- Sits between a valve's top flange and a gearbox, so that a long stem square suits a drive made for a short one.
- Datum: valve flange face, on the stem axis.
- Below: a flange 86 mm across with a central recess, 55 mm wide and 3 mm deep.
- Through the middle: a 14 mm square stem, 18 mm over its corners, which ends 37 mm above the datum.
- Above: a gearbox with a spigot 54.9 mm across and 2.5 mm long. It needs the stem 19 mm above its own seat.
- Four M8 studs on a 70 mm circle, at 45° to the pipe, clamp all three together.
- It passes on 119 Nm and must keep the gearbox centred.
- Outdoors and wet. Quantity: 5,000 a year.

The stem ends at 37 mm and the gearbox wants 19, so the spacer is 18 mm high. It is in compression under four studs, and the torque passes by the clamped faces, so aluminium is strong enough and saves weight. I turn it from hollow 6061 bar and anodise it against the weather.

The underside has a spigot 54.9 mm across and 2.5 mm long; the top has a recess of 55 × 3 mm. Both leave 0.5 mm of depth free, so the flat faces carry the clamping and the spigots only centre. Recess and bore are cut in one chucking, so they run true to each other. The part is then turned round and held by that bore on an expanding mandrel while the spigot and its face are cut, so the spigot runs true to the recess and the gearbox sits centred on the valve.

The outside matches the 86 mm flange. Four 9 mm holes take the studs, with 3.5 mm of wall outside them and 3 mm to the recess. The 46 mm bore clears the stem and leaves the spigot about 4.5 mm thick.

The part in build123d (millimetres):

```python
"""Spacer."""

from math import cos, radians, sin
from build123d import *

FLANGE_D = 86
STUD_CIRCLE, STUD_HOLE, RECESS_D, RECESS_H = 70, 9, 55, 3  # ISO 5211 F07
SPIGOT_D, SPIGOT_H = RECESS_D - 0.1, RECESS_H - 0.5
SPACER_H, SPACER_BORE = 18, 46
UP = (Align.CENTER, Align.CENTER, Align.MIN)
DOWN = (Align.CENTER, Align.CENTER, Align.MAX)


def polar(r, angle):
    return r * cos(radians(angle)), r * sin(radians(angle))


STUDS = [polar(STUD_CIRCLE / 2, 45 + 90 * k) for k in range(4)]

with BuildPart() as spacer:
    Cylinder(FLANGE_D / 2, SPACER_H, align=UP)
    Cylinder(SPIGOT_D / 2, SPIGOT_H, align=DOWN)
    with Locations((0, 0, SPACER_H)):
        CounterBoreHole(SPACER_BORE / 2, RECESS_D / 2, RECESS_H)
        with Locations(*STUDS):
            Hole(STUD_HOLE / 2)

result = spacer.part
```
